The right boom of a drone is a carbon tube inside a thin fairing. It needs a mount that seats it under the wing. Datum: the tube's axis, y aft, z up.

- Tube: 22 mm diameter, with a hole in its underside at y 68 for a 2 mm pin.
- Fairing: about 50 mm wide, its top at z 24, with a slot 248.4 x 30.4 mm, round-ended, centred at y 0.
- Wing's lower face: z about 28 at y -88, 30 at y 4 and 33 at y 68.
- M4 screws come down at y -88 and 68, through 8 mm bushes that stand 3 mm out of the wing.
- A 20 mm round plug with a 1 mm flat, 13 mm long, meets the wing's at y 4. The boom must not fit the left wing.
- Rotors lift 45 N each at y ±430. Tail loads pull 160 N on one screw.
- 150 a year, used outdoors.

The top has to match a curved, sloping wing and the bottom a tube, with a plug between. Sintered PA12 makes all that in one piece.

Two rings, 36 mm long and 26 mm across, are glued on the tube under the two screws. Solid uprights 13 mm thick carry the load from each ring straight to its screw. Around them runs a hollow blade, 248 x 30 mm with 1.5 mm walls, which fills the fairing's slot and is cut to the wing's own surface. Only its last 18 mm at the rear are cut flat; they stay up to 1 mm clear of the wing and carry nothing.

Each screw gets an 8.2 mm recess for the bush and an M4 insert below it. At 160 N the insert's 126 mm² of wall sees 1.3 MPa.

A boss holds the plug with its flat facing outboard, so the boom cannot mate with the other wing. Below the plug, the leads leave to both sides of the tube. A small boss under the rear ring takes the 2 mm pin, which sets angle and position. Two thin formers support the fairing.

The model, in FreeCAD:

```python
"""Right saddle."""

import math
import FreeCAD as App
import Part
from FreeCAD import Vector

BOOM_SKIN = 0.95  # a boom's shells only fair its tube
BOND = 0.05  # glue line
DRAFT = math.tan(math.radians(1.5))
BOOM_STRIP_W = 12
STRIP_T = 0.5
SLIP = 0.2  # play of tabs in slots and of tubes in holes
PRINT_PLAY, LEAD_IN = 0.25, 0.6  # round what is bonded into sintered nylon, or turns in it; chamfer at a socket's mouth
INSERT_D, INSERT_L = 5, 8  # heat-set insert M4
DOWEL_L = 6
DOWEL_HOLE = 2.1
ROOT_X, WING_Z = 100, 285
DIHEDRAL, INCIDENCE = 1.5, 1
WING_ROWS = (  # x, leading edge, trailing edge, thickness
    (0, -165, 149, 41), (170, -153, 145, 39), (320, -142, 142, 37), (470, -129, 139, 35), (650, -111, 136, 32),
    (820, -87, 134, 29), (950, -54, 133, 25), (1030, -27, 132, 21), (1075, -6, 132, 18), (1110, 18, 132, 15),
    (1130, 39, 131, 12), (1142, 58, 125, 9), (1148, 74, 114, 6), (1150, 83, 106, 4))
CAMBER, EDGE = 0.77, 1  # four times the rise of the mean line as a share of the thickness; half thickness of the trailing edge
PLUG_D = 20
PLUG_L = 13
PLUG_FLAT, PLUG_SHOULDER = 1, 1.5  # depth of the flat that clocks a plug, and the ledge that it is pushed against
BOOM_X = 420
BOOM_Z = WING_Z - 31
BOOM_ROWS = (  # y, half width, height above and below the joint of the shells, fullness above and below (2 is an ellipse)
    (-499, 3, 3, 3, 2, 2), (-496, 9, 8, 8, 2, 2), (-489, 18, 16, 14, 2.1, 2.1), (-478, 27, 23, 19, 2.3, 2.3), (-460, 34, 28, 24, 2.7, 2.6),
    (-430, 38, 30, 26, 3, 2.6), (-395, 35, 29, 26, 2.9, 2.6), (-350, 28, 25, 25, 2.6, 2.6), (-290, 25, 23, 24, 2.5, 2.6),
    (-200, 25, 23, 23, 2.5, 2.5), (-100, 25, 24, 23, 2.5, 2.5), (100, 25, 24, 23, 2.5, 2.5), (200, 24, 23, 23, 2.5, 2.5),
    (290, 24, 23, 24, 2.5, 2.6), (350, 27, 25, 25, 2.6, 2.6), (395, 35, 29, 26, 2.9, 2.6), (430, 37, 30, 26, 3, 2.6),
    (465, 33, 28, 25, 2.6, 2.6), (505, 22, 21, 19, 2.2, 2.2), (545, 16, 15, 15, 2, 2), (592, 14, 14, 14, 2, 2))
BOOM_SCREWS, BOOM_PLUG_Y = (-88, 68), 4
BUSH_D = 8
BUSH_SUNK = 3
TUBE_D = 22
SADDLE_FROM, SADDLE_TO, SADDLE_W, SADDLE_WALL, SADDLE_Z, SADDLE_RING = -124, 124, 30, 1.5, (17, 38), (26, 36)
FORMER_T = 2
FORMER_RIM = 3
DOWEL_R = 14.5
X, Y, Z = Vector(1, 0, 0), Vector(0, 1, 0), Vector(0, 0, 1)
WING = App.Placement(Vector(ROOT_X, 0, WING_Z), App.Rotation(Y, -DIHEDRAL) * App.Rotation(X, -INCIDENCE))
IN_WING = WING.inverse()
BOOM = App.Placement(Vector(BOOM_X, 0, BOOM_Z), App.Rotation())


def between(rows, at):
    """The sizes at a place between rows, on smooth curves that never overshoot them; straight on beyond the ends."""
    k = min(max(sum(row[0] <= at for row in rows) - 1, 0), len(rows) - 2)
    steps = [b[0] - a[0] for a, b in zip(rows, rows[1:])]
    h, t, sizes = steps[k], (at - rows[k][0]) / steps[k], []
    for i in range(1, len(rows[0])):
        rates = [(b[i] - a[i]) / step for a, b, step in zip(rows, rows[1:], steps)]
        inner = [3 * (g + j) / ((2 * j + g) / p + (j + 2 * g) / q) if p * q > 0 else 0 for p, q, g, j in zip(rates, rates[1:], steps, steps[1:])]
        slopes = [1.5 * rates[0] - inner[0] / 2, *inner, 1.5 * rates[-1] - inner[-1] / 2]
        a, b, p, q = rows[k][i], rows[k + 1][i], slopes[k] * h, slopes[k + 1] * h
        sizes.append(a + p * t if t < 0 else b + q * (t - 1) if t > 1 else (1 + 2 * t) * (1 - t) ** 2 * a + t * (1 - t) ** 2 * p + t * t * (3 - 2 * t) * b + t * t * (t - 1) * q)
    return sizes


def stations(rows, start, end):
    """Where a loft takes its sections: at the rows, and twice between each two."""
    marks = [start, *(row[0] for row in rows if start + 1 < row[0] < end - 0.5), end]
    return [a + (b - a) * k / 3 for a, b in zip(marks, marks[1:]) for k in range(3)] + [end]


def curve(points):
    spline = Part.BSplineCurve()
    spline.interpolate(Points=points, Parameters=[float(k) for k in range(len(points))])
    return spline.toShape()


def naca(s):
    """Half thickness of a four-digit NACA section of thickness 1, at the share s squared of its chord."""
    return 5 * (0.2969 * s - 0.126 * s ** 2 - 0.3516 * s ** 4 + 0.2843 * s ** 6 - 0.1036 * s ** 8)


def wing_point(x, s, side):
    """A point of the wing's upper (side 1) or lower face; s runs from the nose (0) to the trailing edge (1)."""
    front, back, thick = between(WING_ROWS, x)
    u = s * s
    return Vector(x, front + (back - front) * u, side * (thick * naca(s) + EDGE * u) + thick * CAMBER * u * (1 - u))


def hull_point(rows, y, s, side):
    """A point of the upper (side 1) or lower half of pod or boom; s runs from +x (0) over the crown to -x (1)."""
    wide, up, down, full_up, full_down = between(rows, y)
    high, n = (up, full_up) if side > 0 else (down, full_down)
    c, d = math.cos(math.pi * s), math.sin(math.pi * s)
    r = (abs(c) ** n + abs(d) ** n) ** (-1 / n)
    return Vector((wide - DRAFT * high * r * d) * r * c, y, side * high * r * d)


def normal(rows, y, s, side, step=1e-3):
    along = hull_point(rows, y + step, s, side) - hull_point(rows, y - step, s, side)
    across = hull_point(rows, y, s + step, side) - hull_point(rows, y, s - step, side)
    return along.cross(across).normalize() * side


def under(rows, y, s, side, depth):
    """The point of the same section that lies so deep under the surface."""
    n = normal(rows, y, s, side)
    flat = Vector(n.x, 0, n.z)
    return hull_point(rows, y, s, side) - flat * (depth / flat.dot(flat))


def crossing(value, inside, outside):
    """Where value, positive at inside, falls to zero on the way to outside."""
    for _ in range(18):
        middle = (inside + outside) / 2
        inside, outside = (middle, outside) if value(middle) > 0 else (inside, middle)
    return inside


def wing_line(x, side):
    return [wing_point(x, k / 16, side) for k in range(17)]


def wing_height(x, y, side):
    s = crossing(lambda s: y - wing_point(x, s, side).y, 0.05, 1)
    return wing_point(x, s, side).z


def hull_line(rows, y, side, depth):
    return [under(rows, y, k / 20, side, depth) for k in range(21)]


def wing_half(side, start, end):
    """All that lies between the chord plane and the wing's upper or lower face."""
    sections = []
    for x in stations(WING_ROWS, start, end):
        p = wing_line(x, side)
        back = Part.makePolygon([p[-1], Vector(p[-1].x, p[-1].y, 0), p[0]])
        sections.append(Part.Wire([curve(p), *back.Edges]))
    return Part.makeLoft(sections, True, False, False, 8)


def strip_edge(rows, y, depth):
    """How far out (x) the edges of the strip across the joint of the shells lie, so deep under the outside."""
    half = BOOM_STRIP_W / 2
    return min(under(rows, y, math.asin(half / high) / math.pi, side, depth).x for side, high in zip((1, -1), between(rows, y)[1:3]))


def rectangle(width, height):
    """An upright face (x, z) round the origin."""
    x, z = width / 2, height / 2
    return Part.Face(Part.makePolygon([Vector(-x, 0, -z), Vector(x, 0, -z), Vector(x, 0, z), Vector(-x, 0, z), Vector(-x, 0, -z)]))


def former_outline(rows, y, thick, deeper=0):
    """The face (x, z) of a frame of that thickness that lies against both shells, or so much deeper."""
    halves, depth = [], BOOM_SKIN + 2 * BOND + deeper
    for side in (1, -1):
        faces = zip(hull_line(rows, y - thick / 2, side, depth), hull_line(rows, y + thick / 2, side, depth))
        halves.append([min((Vector(p.x, 0, p.z) for p in pair), key=lambda p: p.Length) for pair in faces])
    reach = min(halves[0][0].x, halves[1][0].x)
    right, left = Vector(reach, 0, 0), Vector(-reach, 0, 0)
    return Part.Face(Part.Wire([curve([right, *halves[0][1:-1], left]), curve([left, *halves[1][-2:0:-1], right])]))


def frame_outline(rows, y, thick):
    """A former with a flat on each side, which passes the strip."""
    half = min(strip_edge(rows, y + way * thick / 2, BOOM_SKIN + 2 * BOND + STRIP_T) for way in (1, -1)) - SLIP
    return former_outline(rows, y, thick).common(rectangle(2 * half, 400))


def lead_in(mouth, out, d):
    return Part.makeCone(d / 2 - LEAD_IN, d / 2 + 2 * LEAD_IN, 3 * LEAD_IN, mouth - out * (2 * LEAD_IN), out)


def plug_seat(place, d, length):
    """The bore for one half of a connector that meets the other at place, with its flat toward +x."""
    r, bottom = (d + PRINT_PLAY) / 2, place - Z * length
    bore = Part.makeCylinder(r, length + 3, bottom)
    bore = bore.cut(Part.makeBox(2 * PLUG_FLAT, 2 * r, length + 3, bottom + Vector(r - PLUG_FLAT, -r, 0)))
    depth = length + 2 * PLUG_SHOULDER
    return [bore, Part.makeCylinder(d / 2 - PLUG_SHOULDER, depth, place - Z * depth), lead_in(place, Z, d + PRINT_PLAY)]


def underside(y):
    """Height over the floor of the wing's lower face above the boom."""
    p = IN_WING.multVec(Vector(BOOM_X, y, WING_Z))
    return round(WING.multVec(Vector(p.x, p.y, wing_height(p.x, p.y, -1))).z, 1)


BOOM_RIB_X = BOOM_X - ROOT_X


def boom_former(y):
    """A ring on an upright spoke for the boom's station y; the leads pass beside the tube."""
    window = former_outline(BOOM_ROWS, y, FORMER_T, FORMER_RIM).cut(rectangle(2 * FORMER_RIM, 100))
    former = frame_outline(BOOM_ROWS, y, FORMER_T).cut(window).Faces[0].translated(Y * y)
    return former.extrude(Y * (FORMER_T / 2)).fuse(former.extrude(Y * (-FORMER_T / 2))).removeSplitter()


def tube_seat(start, end, dowel):
    """The bore for the boom's tube, and the hole for the dowel that clocks and places a piece on it."""
    d = TUBE_D + PRINT_PLAY
    return [
        Part.makeCylinder(d / 2, end - start + 2, Vector(0, start - 1, 0), Y),
        lead_in(Vector(0, end + LEAD_IN / 3, 0), Y, d),
        lead_in(Vector(0, start - LEAD_IN / 3, 0), Y * -1, d),
        Part.makeCylinder(DOWEL_HOLE / 2, DOWEL_L, Vector(0, dowel, -DOWEL_R))]


def slot(start, end, width, low, high):
    """An upright block with round ends, from start to end along y."""
    r = width / 2
    a, b = start + r, end - r
    outline = Part.Wire([
        Part.makeLine(Vector(r, a, low), Vector(r, b, low)),
        Part.Arc(Vector(r, b, low), Vector(0, end, low), Vector(-r, b, low)).toShape(),
        Part.makeLine(Vector(-r, b, low), Vector(-r, a, low)),
        Part.Arc(Vector(-r, a, low), Vector(0, start, low), Vector(r, a, low)).toShape()])
    return Part.Face(outline).extrude(Z * (high - low))


def make_left_saddle():
    """Two rings on the boom's tube, and a hollow blade that seats them under the wing."""
    (low, high), (ring_d, ring_l) = SADDLE_Z, SADDLE_RING
    start, end = BOOM_SCREWS[0] - ring_l / 2, BOOM_SCREWS[1] + ring_l / 2
    plug = Vector(0, BOOM_PLUG_Y, underside(BOOM_PLUG_Y) - BOOM_Z)
    wing = (BOOM.inverse() * WING).toMatrix()

    blade = slot(SADDLE_FROM, SADDLE_TO, SADDLE_W, low, high)
    blade = blade.cut(slot(SADDLE_FROM + SADDLE_WALL, SADDLE_TO - SADDLE_WALL, SADDLE_W - 2 * SADDLE_WALL, low, high))
    pieces = []
    for y in BOOM_SCREWS:
        pieces.append(Part.makeCylinder(ring_d / 2, ring_l, Vector(0, y - ring_l / 2, 0), Y))
        corners = [(-ring_d / 2 + 1, 0), (ring_d / 2 - 1, 0), (SADDLE_W / 2 - 1, low), (SADDLE_W / 2 - 1, high), (1 - SADDLE_W / 2, high), (1 - SADDLE_W / 2, low)]
        outline = Part.makePolygon([Vector(x, y - 6.5, z) for x, z in corners + corners[:1]])
        pieces.append(Part.Face(outline).extrude(Y * 13))
    plug_bottom = plug.z - PLUG_L - PLUG_SHOULDER
    pieces.append(Part.makeCylinder(SADDLE_W / 2 - 1, high - plug_bottom, Vector(0, BOOM_PLUG_Y, plug_bottom)))
    saddle = blade.multiFuse(pieces).removeSplitter()

    saddle = saddle.cut(wing_half(-1, BOOM_RIB_X - 25, BOOM_RIB_X + 25).transformed(wing))
    above = Part.makeBox(800, 800, 100, Vector(-400 + BOOM_RIB_X, -400, -3))
    saddle = saddle.cut(above.transformed(wing))

    formers = [boom_former(y) for y in (start + FORMER_T, end - FORMER_T)]
    dowel_boss = Part.makeCylinder(3, DOWEL_R - TUBE_D / 2, Vector(0, BOOM_SCREWS[1], -DOWEL_R))
    saddle = saddle.multiFuse([*formers, dowel_boss]).removeSplitter()

    holes = tube_seat(start, end, BOOM_SCREWS[1]) + plug_seat(plug, PLUG_D, PLUG_L)
    wide, long = SADDLE_W - 2 * SADDLE_WALL - 1, PLUG_D - 5
    holes.append(Part.makeBox(wide, long, 5, plug + Vector(-wide / 2, -long / 2, -PLUG_L - 5)))  # the leads leave to both sides
    for y in BOOM_SCREWS:
        place = Vector(0, y, underside(y) - BUSH_SUNK - BOOM_Z)
        holes.append(Part.makeCylinder((BUSH_D + SLIP) / 2, 10, place))
        holes.append(Part.makeCylinder(INSERT_D / 2, INSERT_L + 1.5, place, Z * -1))
    for hole in holes:
        saddle = saddle.cut(hole)
    return saddle.removeSplitter()


part = make_left_saddle()

result = part.mirror(Vector(0, 0, 0), X)
Part.show(result)
```
